Two parallel steel beams form a robot's arm. This part joins them at the tip, carries the far end of a drive belt and stops a runaway trolley.

- Beams: tube 50 wide × 100 high × 6 mm with 8 mm outer radii, centres 300 mm apart, their ends cut at 45°.
- Belt: a pulley on two welded brackets stands on top, its axis 98 mm above the top face. It pulls toward the column with up to 3.3 kN.
- Trolley: a shock absorber hits the inner face near the middle with about 5 kN.
- Arm and part are welded closed, then powder coated in an oven.
- 120 a year.

Belt pull high above the arm twists this piece: 3.3 kN × 148 mm to its centre is 490 Nm. A closed tube takes that easily. With the beams' own section the shear is 490,000 / (2 × 4,136 × 6) = 10 MPa. The trolley's blow bends it by at most 5,000 × 300 / 4 = 375 Nm, or 15 MPa.

Using the same S235 tube also makes the corners simple. Sawn at 45° at both ends, 350 mm along the outside and 250 mm along the inside, it meets the beams wall to wall, and the arm's tip needs no end caps.

An 8 mm hole in the outer face, 17 mm above the middle, lets hot air out while the frame is welded and baked. The face that the shock absorber strikes stays whole.

The part in OpenSCAD (millimetres):

```openscad
// Crosspiece.

$fn = 96;

ARM_W = 350;
BEAM_W = 50;
BEAM_H = 100;
BEAM_T = 6;
BEAM_R = 8;
VENT_D = 8;
VENT_Z = 17;
BEAM_X = (ARM_W - BEAM_W) / 2;
eps = 0.01;

module rounded_rectangle(width, height, radius) {
    offset(r = radius)
        square([width - 2 * radius, height - 2 * radius], center = true);
}

module tube_section(width, height, wall, radius) {
    difference() {
        rounded_rectangle(width, height, radius);
        rounded_rectangle(width - 2 * wall, height - 2 * wall, max(radius - wall, 0.5));
    }
}

// Plan of the bar, sawn off at 45 degrees through the points +-x of its axis.
module mitred_plan(x, width) {
    y = width / 2 + eps;
    polygon([[-x - y, -y], [x + y, -y], [x - y, y], [-x + y, y]]);
}

difference() {
    intersection() {
        rotate([90, 0, 90])
            linear_extrude(height = 2 * ARM_W, center = true)
                tube_section(BEAM_W, BEAM_H, BEAM_T, BEAM_R);
        linear_extrude(height = BEAM_H + 2 * eps, center = true)
            mitred_plan(BEAM_X, BEAM_W);
    }
    translate([0, 0, VENT_Z])
        rotate([90, 0, 0])
            cylinder(d = VENT_D, h = BEAM_W);
}
```
